Design the cover under a delivery robot's equipment bay, which keeps out dust and mop water. The datum is the frame's centre, x across and y along.

- The frame is flat underneath, 740 × 1,100 mm outside, of 30 mm slotted bars round the edge and across at y = ±288. The 30 mm square post ends at the corners stay uncovered.
- Four wheel-mount feet lie on the same face, centred on y = ±288. Each is 160 mm wide from the frame's edge in to x = ±340, then tapers to 30 mm at x = ±223.
- Leads with plugs rise through it on both sides. Motor leads (20 mm opening) are at x = ±235, y = −231.5 and 344.5. Others (12 mm) are at x = ±180, y = −240.5 and 335.5; at x = ±205, y = −252 and 324; and one at (−300, −480).
- It carries only itself, and must be light.
- Four a year.

Nothing rests on this cover, so weight decides: PP sheet, 1.2 mm thick, laser-cut in one piece with all its openings. It will sag between the crossbars; how far is to be tested.

The sheet is 728 × 1,088 mm. It laps 24 mm of the 30 mm edge bars and stays 6 mm inside the frame's outer faces. Square notches of 26 mm in its corners leave the post ends open. The four cut-outs for the feet follow their taper with at least 2 mm of gap, so that pan and feet can both lie against the frame. These gaps aren't sealed; how much dust and water they let in is to be tested.

Twenty 6.6 mm holes take M6 screws into the bars' slots: three at each end, four along each side and three in each crossbar. Ten, with two at each end, two along each side and one in each crossbar, would be too few to keep the edges shut: they would stand 480 mm apart at the ends, and the sides would have none between the feet and the corners. There the sheet's edge beside the foot would be over 200 mm from the nearest screw and droop at least 4 mm under its own weight, more as the PP creeps, so mop water could get in between sheet and bar. At the tips of the feet the sheet would also be over 200 mm from the nearest screw and droop, which would widen the gaps there. Hence the screws at (0, ±535), (±355, ±450) and (±200, ±288), which add about 0.1 kg with their slot nuts.

Along the bars, no edge is then over 120 mm from a screw. The longest loose end, 106 mm beside a foot, droops at least 0.9 mm, reckoned as a strip of PP of 1,300 MPa that carries only itself: 10.7 N/m² × (0.106 m)⁴ / (8 × 0.187 N m) = 0.0009 m. The sheet that sags between the bars pulls it down further, and it will droop more as the PP creeps; how much mop water still gets in there is to be tested.

The lead holes are 20 and 12 mm, so the plugs pass first; slit grommets then close them round the leads.

The model, in CadQuery:

```python
"""Belly pan."""

import cadquery as cq

PROFILE = 30
CLEAR_X, CLEAR_Y = 680, 1040  # between the posts
POST_X, POST_Y = (CLEAR_X + PROFILE) / 2, (CLEAR_Y + PROFILE) / 2
BULKHEAD_Y = 288  # middle of the drive mounts
PAN_T, PAN_LAP, PAN_GAP = 1.2, 24, 2
PAN_END_X, PAN_SIDE_Y, PAN_CROSS_X = (-240, 0, 240), (-450, -100, 100, 450), (-200, 0, 200)  # close enough that the edges, and the sheet at the feet's tips, droop less
PAN_SCREWS = [(x, y) for y in (-POST_Y, POST_Y) for x in PAN_END_X] + [(x, y) for x in (-POST_X, POST_X) for y in PAN_SIDE_Y] + [(x, y) for y in (-BULKHEAD_Y, BULKHEAD_Y) for x in PAN_CROSS_X]
GROMMET_HOLE, MOTOR_GROMMET_HOLE = 12, 20  # a lead's plug passes it: JST XH or XA; XT60
CLEARANCE = {3: 3.4, 4: 4.5, 5: 5.5, 6: 6.6}
MOUNT_X = 375
MOUNT_L = 160
MOUNT_MID = 12  # from the axle back to the middle of the mount
FOOT_RAIL, FOOT_REACH, FOOT_TIP = 35, 152, 30
AXLE_Y = (-BULKHEAD_Y - MOUNT_MID, BULKHEAD_Y - MOUNT_MID)
MOTOR_X = 36
MOTOR_LEAD, BRAKE_LEAD, ENCODER_LEAD = (235, MOTOR_X + 32.5), (180, MOTOR_X + 23.5), (205, MOTOR_X + 12)  # where they rise through the pan: from the middle, behind the axle
STOP_LEAD = (-300, -480)


def lead_holes(side, axle_y):
    """Where a drive's motor, brake and encoder leads pass the belly pan."""
    return [(side * x, axle_y + y) for x, y in (MOTOR_LEAD, BRAKE_LEAD, ENCODER_LEAD)]


rail, tip, wide, narrow = MOUNT_X - FOOT_RAIL - PAN_GAP, MOUNT_X - FOOT_REACH - PAN_GAP, MOUNT_L / 2 + PAN_GAP, FOOT_TIP / 2 + PAN_GAP
motor_leads, brake_leads, encoder_leads = zip(*[lead_holes(side, y) for side in (-1, 1) for y in AXLE_Y])

feet = (
    cq.Workplane("XY")
    .polyline([(tip, -narrow), (rail, -wide), (MOUNT_X, -wide), (MOUNT_X, wide), (rail, wide), (tip, narrow)])
    .close()
    .extrude(PAN_T)
    .mirror("YZ", union=True)
)

pan = (
    cq.Workplane("XY")
    .box(CLEAR_X + 2 * PAN_LAP, CLEAR_Y + 2 * PAN_LAP, PAN_T, centered=(True, True, False))
    .rarray(2 * POST_X, 2 * POST_Y, 2, 2)
    .rect(PROFILE + 2 * PAN_GAP, PROFILE + 2 * PAN_GAP)
    .cutBlind(PAN_T)
    .cut(feet.translate((0, -BULKHEAD_Y, 0)))
    .cut(feet.translate((0, BULKHEAD_Y, 0)))
    .edges("|Z")
    .fillet(2)
)

result = (
    pan.faces(">Z")
    .workplane(origin=(0, 0, 0))
    .pushPoints(PAN_SCREWS)
    .hole(CLEARANCE[6])
    .pushPoints(motor_leads)
    .hole(MOTOR_GROMMET_HOLE)
    .pushPoints([STOP_LEAD, *brake_leads, *encoder_leads])
    .hole(GROMMET_HOLE)
)
```
